- Shows by eye when a robot's turret stands near zero. Fine zeroing is done elsewhere with a gauge pin.
- It is screwed to a flat pad on the fixed base: two M5 threads, 20 mm apart across the radius, 192 mm from the turning axis.
- A pointer on the turret passes above. It is 22 mm wide and 4 mm thick, between 180 and 184 mm from the axis, and its lower edge is 9 mm above the pad.
- Nothing may touch the pointer, screw heads included (8.5 mm across, 5 mm high).
- Coolant mist and wiping; it must stay legible for years.
- Needed: 800 a year.

A mark that is wiped and wetted shouldn't depend on paint, so this is bare 304 sheet, cut by laser in one pass and tumbled.

At 6 mm thick it ends 3 mm below the pointer: close enough to compare by eye, and clear of it. It is 40 mm wide against the pointer's 22, so at zero 9 mm shows on each side. At this radius a shift of 1 mm is about 0.3 degrees, which is enough for a coarse mark.

The screws sit 14 mm back from the inner edge. Their heads stand taller than the gap, but end nearly 4 mm outside the pointer's path. The holes are 6 mm for M5, so the block can be nudged into line before it is tightened. The inner edge is plain. At zero the pointer would hide most of a V-notch at its middle: with the notch 5 mm deep, its tip would be 183 mm from the axis, and an eye outside, looking down at 45 degrees, would see only the last 2 mm of it through the 3 mm gap. The pointer has no middle mark to set against it either. So the turret is read by the two 9 mm margins.

The model, in FreeCAD:

```python
"""Zero block. The origin lies on the pad, midway between the screws; the turning axis is 192 mm away toward -y."""

import FreeCAD as App
import Part
from FreeCAD import Vector

CLEAR = {3: 3.4, 4: 4.5, 5: 5.5, 6: 6.6, 8: 9, 10: 11, 12: 13.5, 16: 17.5}

MARK_SPOTS = [(-10, 0), (10, 0)]

thick = 6
radius = 3

piece = Part.makeBox(40, 24, thick, Vector(-20, -14, 0))
corners = [e for e in piece.Edges if abs(e.Vertexes[0].Z - e.Vertexes[1].Z) > thick / 2]
piece = piece.makeFillet(radius, corners)

for u, v in MARK_SPOTS:
    piece = piece.cut(Part.makeCylinder((CLEAR[5] + 0.5) / 2, thick + 2, Vector(u, v, -1)))

result = piece
Part.show(result)
```
